Please close the open side of a small centrifugal impeller, which makes the vacuum in a window cleaning robot. It turns at 19,000 rpm in damp air.

All heights are from the glass, on the fan's axis. Nine blades of PA6-GF30 hang from a backplate at 20.5. Their free edges lie on a cone, from radius 16.5 at height 12.2 to radius 33 at 15.2, and their tips end at radius 32.75. Air comes up through an intake plate whose top is at 8. A fixed collar on that plate has a bore of 37 mm and ends at 10.4. As little air as possible should leak back from the rim to the intake, and nothing may touch. The fan's outer wall comes in to radius 35. We build 30,000 robots a year, with one fan each.

The part follows the blades' cone and turns with them. I mould it in PA6-GF30, the blades' own material, so that it can be welded to all nine edges.

The cone is 1.2 mm thick. At its outer radius of 34.2 mm the rim runs at 68 m/s, and its hoop stress is 1,360 x 68² = 6.3 MPa, which is low for this material.

A neck round the 33 mm eye dips into the fixed collar. It is 35.4 mm across, which leaves 0.8 mm all round, and it ends 1 mm over the plate. Air that leaks back has to turn through this narrow ring.

A low rim stands round the blade tips with about 0.3 mm of room and centres them for welding. It rises only 0.8 mm into an outlet 5.3 mm high.

CAD program (build123d, mm):

```python
"""Impeller shroud."""

from build123d import *

PAN_Z = 8
IMPELLER_D = 66
EYE_D = 33
SHROUD_Z, SHROUD_T = (12.2, 15.2), 1.2


def turned(*profile):
    """A solid of revolution about z, from its (radius, z) corners."""
    return Solid.revolve(Face(Wire.make_polygon([(r, 0, z) for r, z in profile])), 360, Axis.Z)


def shroud_top(r):
    return SHROUD_Z[0] + (SHROUD_Z[1] - SHROUD_Z[0]) * (r - EYE_D / 2) / (IMPELLER_D / 2 - EYE_D / 2)


tip, eye, neck = IMPELLER_D / 2, EYE_D / 2, PAN_Z + 1
with BuildPart() as shroud:
    add(turned((eye, SHROUD_Z[0]), (eye - 0.05, neck), (eye + SHROUD_T, neck), (eye + SHROUD_T + 0.05, shroud_top(eye + SHROUD_T) - SHROUD_T),
               (tip + SHROUD_T, shroud_top(tip + SHROUD_T) - SHROUD_T), (tip + SHROUD_T, SHROUD_Z[1] + 0.8), (tip + 0.1, SHROUD_Z[1] + 0.8), (tip + 0.05, shroud_top(tip + 0.05))))  # the rim centres the blades

result = shroud.part
```
